A cabinet wall of 3 mm steel has an inspection opening, 50 mm square. Close it, but let the user look in without tools, through a strip at least 40 mm high. The sight opening may be up to 10 mm wide; the parts behind are far enough away for that.

From the centre of the opening, the wall is tapped M4 at ±36 mm along the wall and ±27 mm in height. The machine vibrates and stands in wood dust. There is no load beyond an occasional knock. Quantity: 300 a year.

The screw pattern sets most of the size: 90 × 70 mm leaves 9 and 8 mm from the hole centres to the edges. The plate then covers the wall by 20 mm at the sides of the opening and 10 mm above and below.

It is 2 mm S235 sheet, laser cut flat and coated. It spans only 50 mm, so it needs no folds to be stiff.

The sight opening is one upright slot, 8 mm wide and 48 mm long, in the middle. That shows the full height asked for and stays under the 10 mm limit. The four holes are 4.5 mm, which gives the M4 screws half a millimetre to find their threads.

The model, in OpenSCAD:

```openscad
// Side plate.

$fn = 96;

PANEL_T = 2;
SIDE_PLATE_SCREWS = [for (i = [-1, 1], j = [-1, 1]) [i * 36, j * 27]];

plate_size = [90, 70];
corner_r = 3;
slot_spacing = 40;
slot_d = 8;
screw_d = 4.5;

module slot() {
    hull()
        for (y = [-1, 1])
            translate([0, y * slot_spacing / 2])
                circle(d = slot_d);
}

linear_extrude(height = PANEL_T)
    difference() {
        offset(r = corner_r)
            offset(delta = -corner_r)
                square(plate_size, center = true);

        slot();

        for (p = SIDE_PLATE_SCREWS)
            translate(p)
                circle(d = screw_d);
    }
```
